Three of these per robot, 600 a year, carry the charging current of 8 A into a dock.

Each dock way takes a flat contact 12 mm wide and 3 mm thick, and floats 10 mm to find it. The contact is fixed on an insulating carrier that slides 80 mm towards the dock. Measured from the middle of the slide's carriage, the carrier has M4 threads at 12 and 24 mm and ends at 31 mm. The face of the robot's tail is at about 188 mm with the slide drawn in; nothing may stand out of it then. On the way the contact passes a rubber wiper and a plastic guide with an opening of 12.8 x 5.2 mm.

The slide pushes with 150 N, 200 N at its peak, and if parking is poor one contact may take all of it. The part sees rain, dust and thousands of dockings.

The dock fixes the section at 12 x 3 mm. Current is no problem: beside a screw hole 7.5 x 3 mm remain, and 8 A there is 0.36 A/mm². I choose copper for low contact resistance, with silver plating because bare copper tarnishes outdoors.

The length follows from the slide. The blade runs from 5 to 187 mm, so its tip stays just inside the tail when drawn in, and reaches the dock with the full 80 mm of travel.

Pushing could buckle it. With 156 mm free beyond the carrier and no help from the guide, it holds π² x 115,000 x 27 / (4 x 156²) = 315 N, half as much again as the slide's peak of 200 N.

The last 15 mm taper from 12 to 6 mm, with rounded corners, to lead the floating socket into line. Two 4.5 mm holes take M4 screws, so the blade cannot swivel. It is laser cut and tumbled, which takes off burrs that would cut the wiper.

The model, in FreeCAD:

```python
"""Contact blade."""

import FreeCAD as App
import Part
from FreeCAD import Vector

BLADE_W = 12
BLADE_T = 3
BLADE_ENDS = (5, 187)
BLADE_SCREWS = (12, 24)
CLEAR = {3: 3.4, 4: 4.5, 5: 5.5, 6: 6.6, 8: 9}


def symmetric(half):
    """An outline from its +x half, given upward."""
    return [*half, *[(-x, y) for x, y in reversed(half) if x]]


outline = symmetric([(BLADE_W / 2, BLADE_ENDS[0]), (BLADE_W / 2, BLADE_ENDS[1] - 15), (3, BLADE_ENDS[1])])
points = [Vector(x, y, 0) for x, y in outline]
blade = Part.Face(Part.makePolygon(points + points[:1])).extrude(Vector(0, 0, BLADE_T))

# upright edges at the two ends
corners = [
    e for e in blade.Edges
    if abs(e.CenterOfMass.z - BLADE_T / 2) < 1e-4
    and any(abs(e.CenterOfMass.y - y) < 1e-4 for y in BLADE_ENDS)
]
blade = blade.makeFillet(2, corners)

for y in BLADE_SCREWS:
    blade = blade.cut(Part.makeCylinder(CLEAR[4] / 2, BLADE_T + 2, Vector(0, y, -1)))

result = blade
Part.show(result)
```
